We need 20,000 a year of a winch servo's middle case section, for damp air: 20.2 x 40.5 mm, between cover (z 5) and top case (z 24.5), in mm from the floor's centre. On y -9.6 are a 17 mm motor, face at z 22 with a 5 mm boss 1.2 high, M1.6 screws at x ±5.7, pinion to z 26.5, and a 1.5 mm pin from z 28 inside a turning bell's 8 mm bore, closed at z 30.2. At y -0.6 a 5 mm bush starts at z 23, under a 15.4 mm wheel at z 24.9-26.1. At y 10.15 a bearing of 6 mm bore, in a 12 mm skirt that turns, both from z 26.6, brings 165 N sideways; a 3.1 mm stem turns through it. Below hang a sensor carrier to z 17.9, with 1.7 mm screws at (0,17.1) and (-4.8,2.9) and a 1 mm pin at (3.6,5.4) to z 22.9, and a board to z 9.2. Four 2 mm screws pass on 15 x 35.6.

The part combines a motor pocket, a gear deck and a bearing post, so I mould it in one piece from PA6-GF30, with 0.5° draft except on the short seats for the bearing, bush and pins, which are parallel.

The post is the loaded feature. Its seat is 5.95 mm across with a 3.35 mm bore for the stem. With 165 N acting 1.5 mm above the foot of the seat, it sees about 14 MPa. Below, it widens into a 12 mm cone with five ribs, on a deck 2.3 mm thick. The cone is cut away on one side, where the wheel passes.

The upper pin can't stand on the motor's axis at deck level. A 7.4 mm hood therefore covers the motor pinion and carries the pin on its roof, 0.3 mm clear of the bell. One side is open so that the pinion reaches its wheel.

Walls of about 1.25 mm leave room for the motor. A lip locates the top case; bosses and ledges take the carrier, its pin and the board.

The model, in CadQuery:

```python
"""Middle case."""

from math import cos, pi, radians, sin, tan
import cadquery as cq

LENGTH = 40.5
WIDTH = 20.2
CORNER_R = 1
EDGE_R = 0.2
DRAFT = 0.5
Z_COVER = 5
Z_DECK = 24.5  # the seam with the top case
SCREW_GRID = (15, 35.6)
WALL, FLOOR, INSIDE_R = 1.25, 1.3, 0.4
ROOM = (WIDTH - 2 * WALL, LENGTH - 2 * WALL)
ROOM_CHAMFER = 5.4  # leaves a block for each case screw
LIP_T, LIP_H, LIP_PLAY = 0.85, 0.8, 0.1
CLEAR_D = 2.3
Z_UNDER_DECK, Z_BLIND = Z_DECK - FLOOR, Z_DECK - 0.7  # blind holes end under the deck's skin
PARTITION_Y, PARTITION_T = -0.25, 1.2  # between motor and board
LEDGE_X, LEDGE_T, LEDGE_YS = 7.75, 1.1, (2, 11.5)
MOTOR_PINION, WHEEL_1 = (0.3, 10, 0.4), (0.3, 50, -0.4)
PINION_3, OUTPUT_WHEEL = (0.5, 11, 0.35), (0.5, 32, -0.35)
FEEDBACK_PINION, FEEDBACK_WHEEL = (0.3, 10, 0.4), (0.3, 30, -0.4)  # the sensor's gears; they set where the carrier's pin stands


def centres(a, b):
    return a[0] * (a[1] + b[1]) / 2


OUTPUT = (0, (LENGTH - WIDTH) / 2)
CENTRE = (0, OUTPUT[1] - centres(PINION_3, OUTPUT_WHEEL))
MOTOR = (0, CENTRE[1] - centres(MOTOR_PINION, WHEEL_1))  # also the outer pin
IDLER_WAY = -53  # from +x
IDLER_REACH = centres(FEEDBACK_PINION, FEEDBACK_WHEEL)
IDLER = (IDLER_REACH * cos(radians(IDLER_WAY)), OUTPUT[1] + IDLER_REACH * sin(radians(IDLER_WAY)))
END_FLOAT = 0.1
STACK_PLAY = 0.3
LEAD_IN = 0.3
Z_CENTRE_PIN = 23
OUTER_PIN_D = 1.5
Z_OUTER_PIN = 28
PIN_BOSS_D = 4
MOULDED_PLAY = 0.05
PIN_BUSH_D = 5
PIN_BUSH_BOSS_D = 7.4
Z_GEAR_2 = 26.7
BELL_DEPTH = 3.5
HOOD_D, HOOD_BORE, HOOD_CUT, Z_HOOD, HOOD_ROOF = 7.4, 5, 1.2, 26.9, 1.2  # cut back so that the 15.4 mm wheel drops past it
BEARING_BORE = 6
BEARING_W = 3
Z_LOWER_BEARING = 26.6
SHOULDER_D = 6.6
RING_RELIEF = 0.3
POST_BORE, POST_FLAT, Z_POST = 3.35, 2.85, Z_LOWER_BEARING + BEARING_W - END_FLOAT  # POST_FLAT runs from the post's axis to the bite that clears the 15.4 mm wheel
Z_UNDER_POST, CONE_D = 22.2, 12
GUSSET_T, GUSSET_H, GUSSET_REACH, GUSSET_WAYS = 1.2, 1.7, 8.2, (0, 45, 90, 135, 180)
SKIRT_D = 12
Z_MOTOR = 22
MOTOR_SCREWS = 11.4
MOTOR_SCREW_D = 1.6
Z_MOTOR_SCREW = Z_DECK - 0.3
MOTOR_SCREW_PLACES = [(x * MOTOR_SCREWS / 2, MOTOR[1]) for x in (-1, 1)]
Z_CARRIER = 16.7
CARRIER_T = 1.2
Z_FEEDBACK_TOP = 21.8
IDLER_PIN_D = 1
IDLER_HUB_D = 3.2
CARRIER_SCREWS = [(0, 17.1), (-4.8, 2.9)]
CARRIER_BOSS_D, CARRIER_PILOT_D = 3.4, 1.35
Z_BOARD, BOARD_T, BOARD_PLAY = 8.2, 1, 0.2


def grid(pitch):
    return [(i * pitch[0] / 2, j * pitch[1] / 2) for i in (-1, 1) for j in (-1, 1)]


def rectangle(width, length, at=(0, 0)):
    return cq.Workplane("XY").center(*at).rect(width, length)


def octagon(inset=0, y0=None):
    """The room inside the case, drawn in by inset; y0 cuts it off straight at that y."""
    x, y = ROOM[0] / 2 - inset, ROOM[1] / 2 - inset
    c = ROOM_CHAMFER - 2 * inset * tan(pi / 8) / 2 ** 0.5
    if y0 is None:
        foot = [(-x, c - y), (c - x, -y), (x - c, -y), (x, c - y)]
    else:
        foot = [(-x, y0), (x, y0)]
    return cq.Workplane("XY").polyline([*foot, (x, y - c), (x - c, y), (c - x, y), (-x, y - c)]).close()


def drafted(outline, z0, z1, edge=0):
    """A moulded prism that narrows from z0 toward z1, with its far edge rounded."""
    prism = outline.extrude(abs(z1 - z0), taper=DRAFT)
    if edge:
        prism = prism.faces(">Z").edges().fillet(edge)
    if z1 < z0:
        prism = prism.mirror("XY")
    return prism.translate((0, 0, z0))


def peg(at, d, z0, z1, angle=DRAFT, mouth=0):
    """A round boss or core pin, d across at z0; mouth flares that end, as a hole's lead-in."""
    r, way = d / 2, 1 if z1 > z0 else -1
    foot = [(r + mouth, z0), (r, z0 + way * mouth)] if mouth else [(r, z0)]
    tip = (r - abs(z1 - z0) * tan(radians(angle)), z1)
    profile = [(0, z0), *foot, tip, (0, z1)][::way]
    return cq.Workplane("XZ").polyline(profile).close().revolve(360, (0, 0), (0, 1)).translate((*at, 0))


def turned(profile):
    """The solid of a closed (diameter, z) profile."""
    return cq.Workplane("XZ").polyline([(d / 2, z) for d, z in profile]).close().revolve(360, (0, 0), (0, 1))


def gusset():
    """From the bearing post, along +x, down into the lip."""
    foot = BEARING_BORE / 2
    slope = (
        cq.Workplane("XZ")
        .polyline([(SKIRT_D / 2 - 1, GUSSET_H), (GUSSET_REACH, LIP_H / 2), (GUSSET_REACH, GUSSET_H)])
        .close()
        .extrude(GUSSET_T, both=True)
    )
    return drafted(rectangle(GUSSET_REACH - foot, GUSSET_T, at=((GUSSET_REACH + foot) / 2, 0)), 0, GUSSET_H).cut(slope)


def post():
    """Carries the lower bearing, at the output's axis; the 15.4 mm wheel runs in a bite out of its cone."""
    journal = BEARING_BORE - MOULDED_PLAY
    body = turned([(0, Z_DECK), (CONE_D, Z_DECK), (SHOULDER_D + 0.4, Z_LOWER_BEARING - RING_RELIEF), (SHOULDER_D + 0.4, Z_LOWER_BEARING),
                   (journal, Z_LOWER_BEARING), (journal, Z_POST - LEAD_IN), (journal - LEAD_IN, Z_POST), (0, Z_POST)]).translate((*OUTPUT, 0))
    for turn in GUSSET_WAYS:
        body = body.union(gusset().rotate((0, 0, 0), (0, 0, 1), turn).translate((*OUTPUT, Z_DECK)))
    return body.cut(peg(CENTRE, 2 * (OUTPUT[1] - CENTRE[1] - POST_FLAT) + 0.1, Z_POST, Z_DECK))


z_pin_boss = Z_GEAR_2 + BELL_DEPTH - END_FLOAT
z_idler_boss = Z_FEEDBACK_TOP + STACK_PLAY - END_FLOAT
outside = cq.Sketch().rect(WIDTH, LENGTH).vertices().fillet(CORNER_R)
case = drafted(cq.Workplane("XY").placeSketch(outside), Z_COVER, Z_DECK)

# everything inside
case = case.cut(drafted(octagon(), Z_COVER, Z_UNDER_DECK, INSIDE_R))
case = case.union(drafted(rectangle(ROOM[0] + 0.6, PARTITION_T, at=(0, PARTITION_Y)), Z_UNDER_DECK, Z_COVER))
for x in (-1, 1):
    for y in LEDGE_YS:
        case = case.union(drafted(rectangle(1.5, LEDGE_T, at=(x * (LEDGE_X + 0.75), y)), Z_UNDER_DECK, Z_BOARD + BOARD_T + BOARD_PLAY))
case = case.union(drafted(octagon(-0.2, y0=PARTITION_Y), Z_UNDER_DECK, Z_UNDER_POST))

# lip that locates the top case
case = case.union(drafted(octagon(LIP_PLAY), Z_DECK, Z_DECK + LIP_H, EDGE_R))
case = case.cut(drafted(octagon(LIP_PLAY + LIP_T), Z_DECK + LIP_H, Z_DECK))

# motor seat
case = case.union(peg(MOTOR, HOOD_D, Z_UNDER_DECK, Z_MOTOR))
case = case.union(drafted(cq.Workplane("XY").center(*MOTOR).slot2D(MOTOR_SCREWS + 3.8, 3.8), Z_UNDER_DECK, Z_MOTOR))
for at in MOTOR_SCREW_PLACES:
    case = case.cut(peg(at, MOTOR_SCREW_D + 0.25, Z_MOTOR, Z_DECK))
    case = case.cut(peg(at, 2 * MOTOR_SCREW_D + 0.3, Z_DECK, Z_MOTOR_SCREW))

# hood over the motor pinion, open toward the 15.4 mm wheel; it carries the 1.5 mm pin
for d, z0, z1 in ((HOOD_D, Z_DECK, Z_HOOD + HOOD_ROOF), (PIN_BOSS_D, Z_HOOD + HOOD_ROOF, z_pin_boss)):
    kept = drafted(rectangle(2 * d, 2 * d, at=(MOTOR[0], MOTOR[1] + HOOD_CUT - d)), z0, z1)
    case = case.union(peg(MOTOR, d, z0, z1).intersect(kept))
case = case.cut(peg(MOTOR, HOOD_BORE + 0.05, Z_MOTOR, Z_HOOD, mouth=LEAD_IN))
case = case.cut(peg(MOTOR, OUTER_PIN_D + MOULDED_PLAY, z_pin_boss, Z_OUTER_PIN, angle=0, mouth=0.15))

# seat of the centre pin's bush
case = case.union(peg(CENTRE, PIN_BUSH_BOSS_D, Z_UNDER_DECK, Z_UNDER_POST))
case = case.cut(peg(CENTRE, PIN_BUSH_D, Z_DECK, Z_CENTRE_PIN, angle=0, mouth=EDGE_R))

# post of the lower bearing; the feedback pinion's stem runs in it
case = case.union(post())
case = case.cut(peg(OUTPUT, POST_BORE, Z_UNDER_POST, Z_POST, mouth=LEAD_IN))

# idler pin's seat and the carrier's bosses
case = case.union(peg(IDLER, IDLER_HUB_D, Z_UNDER_DECK, z_idler_boss))
case = case.cut(peg(IDLER, IDLER_PIN_D + 0.02, z_idler_boss, Z_BLIND, angle=0, mouth=EDGE_R))
for at in CARRIER_SCREWS:
    case = case.union(peg(at, CARRIER_BOSS_D, Z_UNDER_DECK, Z_CARRIER + CARRIER_T))
case = case.union(drafted(rectangle(2.4, 1.4, at=(0, ROOM[1] / 2 - 0.6)), Z_UNDER_DECK, Z_CARRIER + CARRIER_T))
for at in CARRIER_SCREWS:
    case = case.cut(peg(at, CARRIER_PILOT_D, Z_CARRIER + CARRIER_T, Z_BLIND, mouth=0.15))
middle = (Z_COVER + Z_DECK) / 2
for at in grid(SCREW_GRID):
    case = case.cut(peg(at, CLEAR_D + 0.05, Z_COVER, middle))
    case = case.cut(peg(at, CLEAR_D + 0.05, Z_DECK, middle))

result = case
```
